Please design the support inside a carbon tube where a drone's fuselage clamps it. The tube is 25 outside, 23 inside. Two half saddles, 12 wide along the tube, squeeze it with 2.6 kN.

Take the saddle's middle plane as datum. A 2 mm locating pin comes through the tube's wall there, with its tip 10.5 from the axis. A cable window in the tube begins 7.5 to one side of that plane and must stay open. The support goes in from the tube's open end.

Motor leads run through it, and during assembly a plug 10.2 × 5.2 is drawn past leads that already lie there, up to 2.2 thick. Damp gets in, so mind aluminium or steel on carbon. 400 a year.

The squeeze would crack a bare 1 mm carbon wall, so a ring backs it over the saddle's width, all but 2.5 mm at a groove for the pin. It is turned from 6061, anodised, and bonded with 0.15 mm of beaded epoxy all round: 22.7 outside in a 23 bore.

It is 14 long, 1 mm more than the saddle on each side, and ends 0.5 short of the window. The bore is 18. The plug measures 11.5 across its corners, so it passes with leads beside it, and 2.35 mm of wall remains. Both ends of the bore have a 0.4 mm chamfer, for square ones would cut into leads that are pulled over them and then shake in flight. The chamfers lie beyond the saddle, so they take nothing from the wall where it is squeezed.

A groove 2.5 wide, turned down to 20.6, clears the pin's tip by 0.2. Because it runs all round, the sleeve needs no angular setting while the glue is wet; a drilled hole would. Under the groove 1.3 mm is left. Over it the carbon bridges 2.5 mm on its own: the squeeze is 2600 / (25 × 12) = 8.7 MPa, which bends so short a strip to about 27 MPa, little for fibres that run along the tube. The clamping stress is estimated at 45 MPa in tube and sleeve, to be confirmed on a clamped sample.

The model, in build123d:

```python
"""Clamp sleeve. Bonded in the cross tube under a saddle, it bears the clamp's squeeze; the groove clears the locating pin"""

from build123d import *

CROSS_D = 25
TUBE_WALL = 1
LEAD_IN = 0.4  # outside it eases the sleeve into the tube, in the bore it spares the leads
BOND_GAP = 0.3  # glass beads in the epoxy keep aluminium off carbon
CLAMP_SLEEVE_L, CLAMP_SLEEVE_BORE, CLAMP_GROOVE_W, CLAMP_GROOVE_D = 14, 18, 2.5, 20.6


def outline(points, plane=Plane.XY):
    """A closed outline; a third number rounds that corner."""
    with BuildSketch(plane) as sketch:
        Polygon(*[p[:2] for p in points], align=None)
        for p in points:
            if len(p) > 2:
                fillet(sketch.vertices().sort_by_distance((p[0], p[1], 0))[0], p[2])
    return sketch.sketch


def turned(profile):
    """Revolves radius, height pairs about z."""
    revolve(outline(profile, Plane.XZ), Axis.Z)


r, bore, end = (CROSS_D - BOND_GAP) / 2 - TUBE_WALL, CLAMP_SLEEVE_BORE / 2, CLAMP_SLEEVE_L / 2
half = [(CLAMP_GROOVE_D / 2, CLAMP_GROOVE_W / 2), (r, CLAMP_GROOVE_W / 2), (r, end - LEAD_IN), (r - LEAD_IN, end), (bore + LEAD_IN, end), (bore, end - LEAD_IN)]
with BuildPart() as sleeve:
    turned([*half, *[(x, -z) for x, z in reversed(half)]])

result = sleeve.part
```
